- Upright guide for the carriage of a drive arm, which is set in height for each size of armature.
- Datum: lower end, and the axis; heights in mm.
- Foot: clamps the lowest 78 in a 40 H7 bore.
- Carriage: 40 H7 bore, 60 long, its middle between heights 170 and 240. A bronze key, 9.93 wide, reaches in to 15.5 from the axis. It spans 24 below to 12 above the carriage's middle, and must stop the carriage at its top setting. A hollow in its upper end, 1.5 deep and 4 in radius, beds the head of an M4 stop screw.
- Height screw: M12, on the axis, hung from the carriage's cap, reaching 90 below a 22 collar. It turns in a bronze nut 20 across and 20 long. At the lowest setting the collar's underside is at 260, where it must land.
- Hand push: 150 N on the open arm's end, at height 540.
- Copper dust; oiled weekly.
- 60 a year.

Guide, height drive and heading all meet in this one bar. It is C45, turned, milled, ground and chromed, 260 mm long.

Strength doesn't set the diameter. Just above the foot, 150 N × 462 mm = 69 N m bends a 40 mm bar with only 11 MPa. What needs 40 mm is the top end. The nut takes a radius of 10 mm and the keyway's floor lies at 15.5 mm, so 5.5 mm of wall remains for the M4 screw whose head stops the key. A 30 mm column would leave 0.5 mm.

The nut is pressed into a 20 H7 bore. Below it a 14 mm well, 95 mm deep from the top, clears the screw's 90 mm at the lowest setting. At the highest, its tip is still level with the nut's lower end.

The keyway, 10 mm wide, is open at the top so the key can enter. Its full width ends 3 mm below the key's lowest position. The sliding length is ground to 39.96 mm and the clamped length to 39.99 mm, for a closer seat.

The model, in CadQuery:

```python
"""Column. The keyway is open at the top, where a screw's head ends the key's travel."""

import cadquery as cq

CAP_HEAD = {3: (5.5, 2.5), 4: (7, 3), 5: (8.5, 4), 6: (10, 5), 8: (13, 6)}  # ISO 4762: head, key
DRILL_POINT = 0.3  # length of a 118 degree point, in diameters
EDGE = 1
COLUMN_D, COLUMN_H = 40, 260
COLUMN_PLAY, COLUMN_SEAT_PLAY = 0.04, 0.01  # in the carriage and in the foot
KEYWAY_W, KEYWAY_DEPTH, KEYWAY_BOTTOM = 10, 4.5, 138
KEY_X, KEY_Z = (COLUMN_D / 2 - KEYWAY_DEPTH, 22), (-24, 12)  # from the column's axis and the pivot's height
KEY_SCOOP = 1.5
SOCKET_H = 78
PIVOT_H = 220
HEIGHT_NUT_D = 20
HEIGHT_NUT_L = 20
HEIGHT_WELL_D, HEIGHT_WELL_L = 14, 95
HEIGHT_TRAVEL = 20
KEY_STOP_H = PIVOT_H + HEIGHT_TRAVEL + KEY_Z[1] - KEY_SCOOP + CAP_HEAD[4][0] / 2

d, seat = COLUMN_D - COLUMN_PLAY, COLUMN_D - COLUMN_SEAT_PLAY
well_bottom = COLUMN_H - HEIGHT_WELL_L

well = (
    cq.Workplane("XZ")
    .polyline([
        (0, COLUMN_H),
        (HEIGHT_WELL_D / 2, COLUMN_H),
        (HEIGHT_WELL_D / 2, well_bottom),
        (0, well_bottom - DRILL_POINT * HEIGHT_WELL_D),
    ])
    .close()
    .revolve(360, (0, 0, 0), (0, 1, 0))
)
keyway = (
    cq.Workplane("YZ", origin=(COLUMN_D / 2 - KEYWAY_DEPTH, 0, COLUMN_H))
    .slot2D(2 * (COLUMN_H - KEYWAY_BOTTOM), KEYWAY_W, 90)
    .extrude(KEYWAY_DEPTH)
)
key_stop = cq.Workplane("YZ", origin=(0, 0, KEY_STOP_H)).circle(4 / 2).extrude(KEY_X[0])

column = (
    cq.Workplane("XY")
    .circle(d / 2)
    .extrude(COLUMN_H)
    .union(cq.Workplane("XY").circle(seat / 2).extrude(SOCKET_H))
    .faces("<Z or >Z")
    .edges()
    .chamfer(EDGE)
    .faces(">Z")
    .workplane(origin=(0, 0, COLUMN_H))
    .hole(HEIGHT_NUT_D, HEIGHT_NUT_L)  # H7
    .cut(well)
    .cut(keyway)
    .cut(key_stop)
)

result = column
```
